At the tip of a two-rod arm, a camera case is tilted by hand and must stay as set. This part ties the rods together and gives the case a face to rub on. Datum: the tilt axis where it meets the case's flat side; distances in mm.

- Rods: two, 6.35 in diameter, parallel to the axis, 7.5 above and below it. Ends tapped M3, 10 deep. M3 × 12 screws come from the case's side.
- The screws' heads, 5.5 × 3, must stand proud of the rubbing face: they run in grooves of the case as its tilt stops.
- An M3 tilt bolt lies on the axis. Its lock nut, 5.5 across flats, sits between the rods and must not turn.
- Load: 10 N by hand, up to 43 from the axis.
- Damp air to 40 °C.
- Ten pieces a year.

Holding 10 N at 43 mm takes 0.43 N m of friction. The bolt squeezes mostly the ring between its own hole and the grooves for the screw heads, so the mean radius is only about 3.5 mm. At a coefficient of 0.25, the tilt bolt must pull about 490 N, still easy for M3. The part has to stay flat under that squeeze and bear the nut, which presses on 17 mm² with about 29 MPa. PETG yields at some 45 MPa, but it creeps well below that, the more so at 40 °C. As drawn, the bolt will therefore slacken in time, and the case won't stay as set. The nut's pocket must become a slot across the plate, 5.7 mm wide, 12.2 long and 3.5 deep, with a stainless steel strip of 12 by 5.5 by 1.5 mm, drilled 3.4, under the nut. The strip spreads the pull over 57 mm², at about 9 MPa, and the slot's sides still keep the nut from turning. If the case ever starts to slip, the bolt must be tightened again at once.

It is a solid PETG plate, 50 by 18 by 6 mm with 5 mm corners, printed on its rubbing face. That face comes out flat from the print bed, and the pockets face up and need no support.

The rods stand in 6.6 mm pockets 2 mm deep, which keeps them square and in line. The 4 mm left under them leaves 8 mm of each M3 × 12 screw in the rod. The screw holes are not countersunk, so the heads stand proud as stops.

Between the rods, a hexagonal pocket 5.7 mm across flats and 2 deep keeps the lock nut from turning. There is still 1.3 mm of wall between it and each rod's pocket.

The model, in OpenSCAD:

```openscad
// Arm end. The camera case bears on z = 0; the rods and the tilt bolt's nut sit in the other face.

$fn = 96;

M3_CLEAR = 3.4;
ROD_PITCH = 15;
ROD_SEAT_D = 6.6;
ARM_END = [50, 18, 6];
ARM_END_SEAT = 2;
NUT = 5.5;  // M3, across flats

length = ARM_END[0];
width = ARM_END[1];
thick = ARM_END[2];
corner_r = 5;
eps = 0.01;

module clearance_hole() {
    translate([0, 0, -eps])
        cylinder(d = M3_CLEAR, h = thick + 2 * eps);
}

module rod_hole() {
    clearance_hole();
    translate([0, 0, thick - ARM_END_SEAT])
        cylinder(d = ROD_SEAT_D, h = ARM_END_SEAT + eps);
}

module nut_pocket() {
    translate([0, 0, thick - ARM_END_SEAT])
        rotate([0, 0, 30])
            cylinder(r = (NUT / 2 + 0.1) / cos(30), h = ARM_END_SEAT + eps, $fn = 6);
}

difference() {
    linear_extrude(thick)
        offset(r = corner_r)
            square([length - 2 * corner_r, width - 2 * corner_r], center = true);

    for (x = [-ROD_PITCH / 2, ROD_PITCH / 2])
        translate([x, 0, 0])
            rod_hole();

    clearance_hole();
    nut_pocket();
}
```
